- Main structure of a 5 inch racing quadcopter: it joins four motors to a central hub. 2,000 a year.
- Datum: hub centre. Places below take x toward the nose; the part may be drawn at another angle.
- Motors: centres 95 mm out, at 45 degrees to the nose. Each is 28 mm across, with M3 screws on 16 or 19 mm circles, or M2 on 12 mm, and needs 7 mm clear at the shaft.
- Boards above the hub: M3 holes on a 30.5 mm square.
- Camera pod: four 5 mm posts with M3 threads, at x = ±21, y = ±9 mm, screwed from below.
- Battery below the hub, in a 16 mm strap.
- Thrust is 10 N per motor, and the seat may rise 0.5 mm.
- Crash: 100 N at one motor, with a factor of three on strength.
- Mass: 60 g at most.
- Landings are often in wet grass.

The crash sets the thickness. An arm is weakest about 21 mm from the centre, where a board hole and a post hole leave 18.5 mm of width. At 4 mm thick, 100 N on a 73.6 mm lever gives 149 MPa, against about 700 MPa for woven carbon along its fibres. At 3 mm the factor falls to 2.6, and at 5 mm the part weighs about 65 g.

I rout it in one piece from 0/90 sheet with the arms along the fibres. The lift is then about 0.2 mm; on the bias it would be 0.7 mm.

Arms taper to a 17 mm neck. Keyhole slots at 45 degrees to each arm take both screw sizes, round an 8 mm shaft hole. The hub bulges to a 4.8 mm radius round each post, so 3.2 mm of sheet surrounds the hole. Two 20 × 2 mm slots take the strap.

CAD program (CadQuery, mm):

```python
"""Base."""

import cadquery as cq
from math import cos, radians, sin, sqrt, tan

heading = 135  # degrees from x to the nose
clearance_d = 3.2
upright_pitch_x, upright_pitch_y = 42, 18
base_t = 4
reach = 190 / 2
arm_count, first_arm = 4, 45  # degrees from the nose
arm_root_w, arm_taper = 25.6, 3.2  # width at the hub's centre, and degrees a side
neck_r = 12
pad_r, lobe_r = 13.9, 15.4
scallops = [(9, 30), (57, 111)]  # degrees from the arm's tip, on each side
scallop_flank, scallop_r = 7, 2
hub_length, hub_width, hub_r = 45, 41, 6
foot_r, foot_blend_r = 4.8, 4  # the bulge round each upright
hub_hole_d = 12
board_pitch = 30.5  # M3 on the 30.5 mm square of a 36 mm flight controller
strap_length, strap_w = 20, 2
shaft_hole_d = 8
m3_slot_w, m3_inner_r, m3_outer_r = clearance_d, 8, 9.5
m2_slot_w, m2_inner_r = 2.2, 6
motor_screws, first_motor_screw = 4, 45
uprights = [(sx * upright_pitch_x / 2, sy * upright_pitch_y / 2) for sx in (1, -1) for sy in (1, -1)]


def polar(radius, angle, centre=(0, 0)):
    return (centre[0] + radius * cos(radians(angle)), centre[1] + radius * sin(radians(angle)))


def nearest(body, points):
    """The upright edges of a body at the given points."""
    edges = body.edges("|Z")
    return body.newObject(
        [edges.edges(cq.selectors.NearestToPointSelector((*point, base_t / 2))).val() for point in points]
    )


def quadrants(x, y):
    return [(sx * x, sy * y) for sx in (1, -1) for sy in (1, -1)]


def make_arm():
    """One arm along x, with its scalloped motor pad."""
    motor = (reach, 0)
    side = []
    for start, end in scallops:
        side += [(lobe_r, start), (pad_r, start + scallop_flank), (pad_r, end - scallop_flank), (lobe_r, end)]
    rim = [(r, -a) for r, a in reversed(side)] + side
    pad = cq.Workplane("XY").moveTo(*polar(*rim[0], motor))
    for (r0, a0), (r1, a1) in zip(rim, rim[1:]):
        if r0 == r1:
            pad = pad.threePointArc(polar(r0, (a0 + a1) / 2, motor), polar(r1, a1, motor))
        else:
            pad = pad.lineTo(*polar(r1, a1, motor))
    pad = pad.threePointArc(polar(lobe_r, 180, motor), polar(*rim[0], motor)).close().extrude(base_t)
    pad = pad.edges("|Z").fillet(scallop_r)

    end_w = arm_root_w / 2 - reach * tan(radians(arm_taper))
    bar = (
        cq.Workplane("XY")
        .polyline([(0, -arm_root_w / 2), (reach, -end_w), (reach, end_w), (0, arm_root_w / 2)])
        .close()
        .extrude(base_t)
    )
    arm = pad.union(bar)
    return nearest(arm, [(reach - lobe_r, end_w), (reach - lobe_r, -end_w)]).fillet(neck_r)


arm_angles = [first_arm + i * 360 / arm_count for i in range(arm_count)]

# hub, with a bulge round each upright
feet = (
    cq.Workplane("XY")
    .rarray(1, upright_pitch_y, 1, 2)
    .slot2D(upright_pitch_x + 2 * foot_r, 2 * foot_r)
    .extrude(base_t)
)
base = cq.Workplane("XY").rect(hub_length, hub_width).extrude(base_t).union(feet)
arm = make_arm()
for angle in arm_angles:
    base = base.union(arm.rotate((0, 0, 0), (0, 0, 1), angle))
base = nearest(base, quadrants(hub_width / 2 - arm_root_w / sqrt(2), hub_width / 2)).fillet(hub_r)
base = nearest(base, quadrants(hub_length / 2, upright_pitch_y / 2 - foot_r)).fillet(hub_r)
base = nearest(base, quadrants(upright_pitch_x / 2 + foot_r, upright_pitch_y / 2)).fillet(foot_blend_r)

# motor seats
seat = (
    cq.Workplane("XY", origin=(reach, 0, 0))
    .circle(shaft_hole_d / 2)
    .extrude(base_t)
    .polarArray((m3_inner_r + m3_outer_r) / 2, first_motor_screw, 360, motor_screws)
    .slot2D(m3_outer_r - m3_inner_r + m3_slot_w, m3_slot_w)
    .extrude(base_t)
    .polarArray((m2_inner_r + m3_inner_r) / 2, first_motor_screw, 360, motor_screws)
    .slot2D(m3_inner_r - m2_inner_r + m2_slot_w, m2_slot_w)
    .extrude(base_t)
)
for angle in arm_angles:
    base = base.cut(seat.rotate((0, 0, 0), (0, 0, 1), angle))

# battery strap
straps = cq.Workplane("XY").rarray(1, board_pitch, 1, 2).slot2D(strap_length, strap_w).extrude(base_t)

holes = (
    cq.Workplane("XY")
    .circle(hub_hole_d / 2)
    .rarray(board_pitch, board_pitch, 2, 2)
    .circle(clearance_d / 2)
    .pushPoints(uprights)
    .circle(clearance_d / 2)
    .extrude(base_t)
)
base = base.cut(straps).cut(holes)

# square to the nose, which puts every arm along the fibres
result = base.rotate((0, 0, 0), (0, 0, 1), heading)
```
